This cap closes the rear end of an air bellows on a rehabilitation glove and lets the air in. Take as datum the middle of the last clip, on the cloth's top. The bellows' axis runs 11.5 mm above it, and its plain end, 10 mm bore and 11 mm outside, reaches from 3 mm in front of the datum to 3 mm behind. The clip round it is 6 mm long, 17.4 mm wide and 20.2 mm high, with a round top; cloth supports the cap for 9 mm behind the datum. A soft tube of 6.5 x 3.5 mm arrives from behind on the same axis. Pressure swings between +130 and -65 kPa. 100,000 a year.

The cap has to seal to the bellows and take a tube on the same axis. Moulded ABS does both in one piece.

A spigot about 9.9 mm across reaches 5 mm into the bellows' end, under the clip, and is bonded there with 0.05 to 0.1 mm of adhesive a side. At 130 kPa the air pushes 10 N on the 10 mm bore; over the 4 mm of full diameter that is 0.08 MPa in the bond. The nose is tapered so that it does not scrape the adhesive off.

Outside, a shell 6 mm long stands on the cloth, 0.4 mm inside the clip's outline, so a small mismatch does not show. Its sides are 1.2 mm thick and its end 1.5 mm. The 7 mm barb has a 4.4 mm stem and a 4.8 mm lip, which stretch the 3.5 mm tube, and a 2.1 mm airway.

CAD program (CadQuery, mm):

```python
"""Root cap."""

import cadquery as cq

AXIS_H = 11.5
LAND_R = 5.5
BAY_WALL, BOND = 0.5, 0.05  # TPU, 85 Shore A
CLIP_W = 17.4
CLIP_L = 6
ROOT_CAP_L = 6
CAP_WALL = 1.5
CAP_STEP = 0.4
SPIGOT_L = 5
BARB_D, BARB_LIP, BARB_L, AIRWAY = 4.4, 0.2, 7, 2.5
BORE_R = LAND_R - BAY_WALL
ON_AXIS = (0, 0, AXIS_H)


def barb_outline(start, length=BARB_L, d=BARB_D, lip=BARB_LIP, sign=1):
    """Half section of a hose barb along X, from its root to its nose."""
    return [(start + sign * x, r) for x, r in ((0, d / 2), (length - 3.4, d / 2), (length - 3, d / 2 + lip), (length, d / 2 - 0.25))]


def turned(points):
    return cq.Workplane("XY", origin=ON_AXIS).polyline(points).close().revolve(360, (0, 0, 0), (1, 0, 0))


def cap(length, less):
    """A shell that stands against an end clip, toward -X. Its spigot is bonded in the bellows' plain end, under that clip."""
    mouth = cq.Plane(origin=(-CLIP_L / 2, 0, 0), xDir=(0, -1, 0), normal=(-1, 0, 0))
    floor, nose = -(CLIP_L / 2 + length - CAP_WALL), SPIGOT_L - CLIP_L / 2
    outer, inner = BORE_R - BOND, BORE_R - BOND - 1.2
    r = CLIP_W / 2 - less
    shell = (
        cq.Workplane(mouth)
        .moveTo(-r + 0.5, 0)
        .lineTo(r - 0.5, 0)
        .tangentArcPoint((r, 0.5), relative=False)
        .lineTo(r, AXIS_H)
        .threePointArc((0, AXIS_H + r), (-r, AXIS_H))
        .lineTo(-r, 0.5)
        .tangentArcPoint((-r + 0.5, 0), relative=False)
        .close()
        .extrude(length, taper=0.6)
        .faces("<X")
        .edges()
        .chamfer(0.3)
    )
    r -= 1.2
    pocket = (
        cq.Workplane(mouth)
        .moveTo(-r, 1.2)
        .lineTo(r, 1.2)
        .lineTo(r, AXIS_H)
        .threePointArc((0, AXIS_H + r), (-r, AXIS_H))
        .close()
        .extrude(length - CAP_WALL, taper=0.6)
    )
    spigot = turned([(floor, inner - 0.1), (floor, outer + 0.05), (nose - 1, outer - 0.05), (nose, outer - 0.55), (nose, inner)])
    return shell.cut(pocket).union(spigot)


ROOT_BACK = -CLIP_L / 2 - ROOT_CAP_L


def make_root_cap():
    barb = turned([(ROOT_BACK, 0), *barb_outline(ROOT_BACK, sign=-1), (ROOT_BACK - BARB_L, 0)])
    airway = (
        cq.Workplane("YZ", origin=(ROOT_BACK - BARB_L, 0, AXIS_H))
        .circle(AIRWAY / 2 - 0.2)
        .extrude(BARB_L + CAP_WALL + 1, taper=-0.5)
    )
    return cap(ROOT_CAP_L, CAP_STEP).union(barb).cut(airway)


result = make_root_cap()
```
